This box holds a 3D printer's controller behind an upright. Datum: the upright's outer edge, on its rear face, 64 above the table; x inward, y rearward, z up.

- Upright: 50 wide; M3 threads, 6 deep, at x = 10, z = 12 and 108.
- Door: closes at x = 44.6, on hinge pins at x = 41.7, y = 5.5; M3 screw at y = 91, z = 60. The pins' blocks are held to the upright by M3 screws at x = 41.7, z = 12 and 108, driven from the rear.
- Board: 105 high, 71 wide, back at x = 7, centre y = 47.5, z = 60; M3 holes at ±48.5 and ±31.5.
- Moving cable sleeves, 9.6 and 6.6 thick, arrive from the rear at x = 20, z = 90 and 32. Clips hold each with two M3 screws 18 apart. A 3 mm rod beside each, at x = 11.5, needs a socket.
- Further leads: from below; a 6 mm sleeve with a 14 mm plug from outside at y = 8.5, z = 36, with a cable tie, 8 across, drawn tight on it inside to take the pull; USB from above at y = 51.5.
- The bed passes at x = 58.
- Air-cooled; 60,000 a year.

The box is a tray, 44.6 x 96 x 120 with 2 mm walls, open toward the door. The upright closes its front, so only a 4 mm flange is needed there. An M3 x 10 leaves 6 mm in the upright's thread, and holes through the rear wall let the key reach both screws. They are driven before the board goes in, since the heads of its screws then stand in the key's way.

PETG is printed lying on the large outer wall, and the tray grows upward from it. That wall carries 42 slots of 18 x 3, about 23 cm² of vent directly behind the board. Four posts hold the board 7 mm off the wall's outer face, with nut pockets from outside.

Each moving sleeve gets a 12 mm long neck with a half-round bed, and the wall beside it is open toward the door. A wired sleeve can so be laid in sideways. The rod's socket is 10 deep in the neck.

The floor is open for leads from below. The 6 mm sleeve has a rectangular hole, 14.4 x 6.4, that passes its plug and holds back the tie. The ends are square because round ones would let a plug 14 wide through only if it were at most 2.2 thick, and such plugs are 5 to 6.

The model, in build123d:

```python
"""Board box."""

import math
from functools import cache
from build123d import *

X, Y, Z = Vector(1, 0, 0), Vector(0, 1, 0), Vector(0, 0, 1)
SIDES = (-1, 1)


def seat(point, way, entry=None):
    """A place whose z points along way and whose x along entry."""
    return Plane(point, x_dir=entry or (Y if abs(way.X) > 0.9 else X), z_dir=way).location


M3_CLEAR = 3.4
M3_PILOT = 2.5
M3_HEAD = 6.2
NUT_ROOM = 5.7
NUT_SLOT = 2.2
NUT_GRIP, NUT_RIB_D = 5.42, 4  # between the crush ribs of a square nut's slot
LAYER = 0.2
BED_CABLE_D = 7
HEAD_CABLE_D = 10
STIFFENER_SEAT = 2.9
STIFFENER_IN = 5
PCB_T = 1.6
BOX_W = 44.6
BOX_D = 96
BOX_H = 120
BOX_WALL = 2
BOX_SCREW_X = 10
HINGE_X = 41.7
BOX_SCREW_Z = (12, 108)
MAIN_X = 7
MAIN_Y = 47.5
USB_Y = -4
MAIN_HOLES = [(a * 48.5, b * 31.5) for a in SIDES for b in SIDES]
MAIN = seat((MAIN_X, MAIN_Y, BOX_H / 2), X, Z)
DOOR_SCREW, DOOR_NUT = seat((BOX_W + BOX_WALL, BOX_D - 5, BOX_H / 2), X), seat((BOX_W - 4, BOX_D - 5, BOX_H / 2), -X, Y)
NECK_X = 20
NECK_OUT = 12
CLIP_PITCH = 18
HEAD_NECK_Z = 90
BED_NECK_Z = 32
X_LEAD_AT = (8.5, 36)
NECK_SOCKET_X, PLUG_WAY = NECK_X - 8.5, 14
X_SLEEVE_D = 6


def outline(*corners, r=0):
    """A polygon; a corner's third number, or r, rounds it."""
    with BuildSketch() as sketch:
        add(Face(Wire.make_polygon([c[:2] for c in corners])))
        radii = [c[2] if len(c) > 2 else r for c in corners]
        for radius in set(radii) - {0}:
            fillet([v for v in sketch.vertices() if any(q == radius and math.dist((v.X, v.Y), c[:2]) < 1e-4 for c, q in zip(corners, radii))], radius)
    return sketch.sketch


def circles(d, *centres):
    with BuildSketch() as sketch:
        with Locations(*centres or [(0, 0)]):
            Circle(d / 2)
    return sketch.sketch


def rectangles(w, h, *centres, r=0, bevel=0):
    with BuildSketch() as sketch:
        with Locations(*centres or [(0, 0)]):
            RectangleRounded(w, h, r) if r else Rectangle(w, h)
        if bevel:
            chamfer(sketch.vertices(), bevel)
    return sketch.sketch


def hexagon(af, centre=(0, 0)):
    with BuildSketch() as sketch:
        with Locations(centre):
            RegularPolygon(af / 2, 6, major_radius=False)
    return sketch.sketch


def mirrored(half, axis=0):
    """A half outline and its mirror image."""
    return [*half, *[tuple(-v if k == axis else v for k, v in enumerate(c)) for c in reversed(half) if c[axis]]]


def pad(axis, span, sketch, mode=Mode.ADD):
    """Extrudes a sketch along x, y or z; its coordinates are the other two, in their order."""
    low, high = sorted(span)
    plane = {"x": Plane.YZ.offset(low), "y": Plane.XZ.offset(-high), "z": Plane.XY.offset(low)}[axis]
    extrude(plane * sketch, amount=high - low, dir=plane.z_dir, mode=mode)


def cut(axis, span, sketch):
    pad(axis, span, sketch, Mode.SUBTRACT)


def block(x, y, z, mode=Mode.ADD):
    pad("z", z, rectangles(abs(x[1] - x[0]), abs(y[1] - y[0]), (sum(x) / 2, sum(y) / 2)), mode)


def pocket(x, y, z):
    block(x, y, z, Mode.SUBTRACT)


def both(size, middle=0):
    return middle - size / 2, middle + size / 2


def turned(*profile, at=Location(), mode=Mode.ADD):
    """Revolves (radius, z) corners about the z of a place."""
    revolve(at * Plane.XZ.location * outline(*profile), Axis(at.position, at.z_axis.direction), mode=mode)


def sunk(places, sketch, low, high):
    """Cuts a sketch along the z of each place."""
    add([Solid.extrude(at * Pos(0, 0, low) * sketch.face(), at.z_axis.direction * (high - low)) for at in places], mode=Mode.SUBTRACT)


def screw_holes(places, depth, head=0):
    """M3 clearance under each head, and a counterbore above it."""
    sunk(places, circles(M3_CLEAR), -depth, 0)
    if head:
        sunk(places, circles(M3_HEAD), 0, head)


def pilot_holes(places, depth):
    sunk(places, circles(M3_PILOT), -depth, 0)


def nut_slots(places, reach):
    """A square nut slides in along x, and sticks between two crush ribs."""
    ribs = circles(NUT_RIB_D, *[(0, s * (NUT_GRIP + NUT_RIB_D) / 2) for s in SIDES])
    sunk(places, rectangles(reach + NUT_ROOM / 2, NUT_ROOM, ((reach - NUT_ROOM / 2) / 2, 0)) - ribs, 0, NUT_SLOT)


def nut_pockets(places, depth):
    sunk(places, hexagon(NUT_ROOM), 0, depth)


def bridged(places, span=M3_HEAD):
    """A ceiling with a screw hole is printed as two bridges, one across the other."""
    sunk(places, rectangles(M3_CLEAR + 0.1, span), -LAYER, 0)
    sunk(places, rectangles(M3_CLEAR + 0.1, M3_CLEAR + 0.1), -2 * LAYER, -LAYER)


def lead_in(at, d, size=0.5):
    """Chamfers the mouth of a bore that runs along -z of the place."""
    turned((0, 0), (d / 2 + size, 0), (d / 2, -size), (0, -size), at=at, mode=Mode.SUBTRACT)


def stiffener_socket(at, depth=STIFFENER_IN):
    sunk([at], circles(STIFFENER_SEAT), -depth, 0)
    lead_in(at, STIFFENER_SEAT, 0.3)


def vents(a, b, columns, rows):
    return rectangles(18, 3, *[(a + (i - (columns - 1) / 2) * 22, b + (j - (rows - 1) / 2) * 6) for i in range(columns) for j in range(rows)])


def main_screws():
    return [MAIN * Pos(a, b, PCB_T) for a, b in MAIN_HOLES]


def main_nuts():
    return [MAIN * seat((a, b, -3), -Z) for a, b in MAIN_HOLES]


def clip_screws(z):
    return [seat((NECK_X + 4, BOX_D + NECK_OUT / 2, z + s * CLIP_PITCH / 2), X) for s in SIDES]


@cache
def make_board_box():
    t, posts = BOX_WALL, [(at.position.Y, at.position.Z) for at in main_screws()]
    with BuildPart() as part:
        pad("x", (0, BOX_W), outline((0, 0), (BOX_D - 6, 0), (BOX_D, 6), (BOX_D, BOX_H - 6), (BOX_D - 6, BOX_H), (0, BOX_H)))
        cut("x", (t, BOX_W), outline((0, t), (BOX_D - 7, t), (BOX_D - t, 7), (BOX_D - t, BOX_H - 7), (BOX_D - 7, BOX_H - t), (0, BOX_H - t)))
        block((0, BOX_SCREW_X + 6), (0, 4), (0, BOX_H))
        block((0, BOX_W), (BOX_D - 10, BOX_D), both(10, BOX_H / 2))
        pad("x", (0, MAIN_X), circles(10, *posts))
        screw_holes(main_screws(), 8)
        nut_pockets(main_nuts(), 4)
        bridged(main_nuts(), NUT_ROOM)
        for z, d in ((HEAD_NECK_Z, HEAD_CABLE_D), (BED_NECK_Z, BED_CABLE_D)):
            block((0, NECK_X), (BOX_D, BOX_D + NECK_OUT), both(CLIP_PITCH + 8, z))
            cut("y", (BOX_D - t, BOX_D + NECK_OUT), circles(d, (NECK_X, z)))
            pocket((NECK_X, BOX_W), (BOX_D - t, BOX_D), both(d, z))
            pilot_holes(clip_screws(z), 11.5)
            stiffener_socket(seat((NECK_SOCKET_X, BOX_D + NECK_OUT, z), Y), 2 * STIFFENER_IN)
        for z in BOX_SCREW_Z:  # with ways for the key through the rear wall
            cut("y", (0, 4), circles(M3_CLEAR, (BOX_SCREW_X, z)))
            cut("y", (BOX_D - 8, BOX_D), circles(6.7, (BOX_SCREW_X, z)))
            pocket((HINGE_X - 3.4, BOX_W), (BOX_D - 8, BOX_D), both(7, z))
        pocket((9.5, BOX_W), (14, 72), (0, t))  # supply, motor and display leads
        cut("z", (BOX_H - t, BOX_H), Pos(MAIN_X, MAIN_Y - USB_Y) * outline(*mirrored([(-0.6, 9), (14.4, 9), (22.9, 0.5)], 1)))  # USB type B plug
        cut("x", (0, t), rectangles(X_SLEEVE_D + 0.4, PLUG_WAY + 0.4, (X_LEAD_AT[0], X_LEAD_AT[1] + (PLUG_WAY - X_SLEEVE_D) / 2)))  # passes the plug of the 6 mm sleeve, whose tie stays inside; round ends would stop the plug's corners
        screw_holes([DOOR_SCREW], 12)
        nut_slots([DOOR_NUT], 6)
        bridged([DOOR_NUT], NUT_ROOM)
        cut("x", (0, t), vents(MAIN_Y, BOX_H / 2, 3, 14))
    return part.part


result = make_board_box()
```
